- Shows the light of a small indicator lamp on the front of a wall switch device.
- Depths are measured back from the visible face, all on the lens's own axis.
- Front cover: 2 mm thick, with a 2.8 mm square hole, corners 0.4 mm in radius. The lens goes in from behind and must stay there while the cover is handled.
- Housing behind the cover: a round pocket 6.2 mm across with its floor 3.1 mm deep, then a 3 mm hole down to 4.3 mm.
- Circuit board: front surface 7.6 mm deep. Keep the last 1.6 mm before it free for the lamp.
- A finger may press on the lens; it must neither fall out nor sink in. No gap may admit a 1 mm probe.
- Quantity: 100,000 a year.

The lamp sits well behind the face, so a plain window would look dim and show only from straight ahead. I make the lens a short light guide instead, in clear PC from a polished mould.

A round stem, 2.6 mm across, passes the housing's 3 mm hole and ends 6.0 mm behind the face, where the lamp's space begins. It tapers by 0.5 degrees to leave the mould.

The front is 2.84 mm square. It is 0.04 mm larger than its hole, a light press that holds it until the cover is fitted. It stands 0.1 mm proud with rounded edges.

A flange 4.4 mm square and 1 mm thick does the lasting work. It can't pass forward through the hole, and a finger's push seats it on the pocket's floor after 0.1 mm. Its corners measure 5.8 mm across, so they fit the round pocket. The gate is on the flange, where the cover hides its mark.

The model, in OpenSCAD:

```openscad
// Lens.

$fn = 96;

DRAFT = 0.5;
FACE_T = 2;
LENS = 2.8;
LENS_FLANGE = 4.4;
BOARD_Y = 7.6;

half = LENS / 2 + 0.02;

module rounded_square(size, radius) {
    offset(r = radius) square(size - 2 * radius, center = true);
}

// An upright round corner of radius r, its top edge rounded by the radius edge.
module corner(r, h, edge) {
    rotate_extrude()
        polygon(concat(
            [[0, 0], [r, 0]],
            [for (i = [0 : 24]) let (a = i * 90 / 24)
                [r - edge + edge * cos(a), h - edge + edge * sin(a)]],
            [[0, h]]
        ));
}

// A round post from the height root down to the height tip, narrowing on the way.
module post(d, root, tip) {
    h = root - tip;
    translate([0, 0, tip])
        cylinder(h = h, r1 = d / 2 - h * tan(DRAFT), r2 = d / 2);
}

module lens() {
    translate([0, 0, -FACE_T])
        hull()
            for (x = [-1, 1], y = [-1, 1])
                translate([x * (half - 0.42), y * (half - 0.42), 0])
                    corner(0.42, FACE_T + 0.1, 0.35);
    translate([0, 0, -FACE_T - 1])
        linear_extrude(1) rounded_square(LENS_FLANGE, 0.5);
    post(2.6, -FACE_T - 1, 1.6 - BOARD_Y);
}

lens();
```
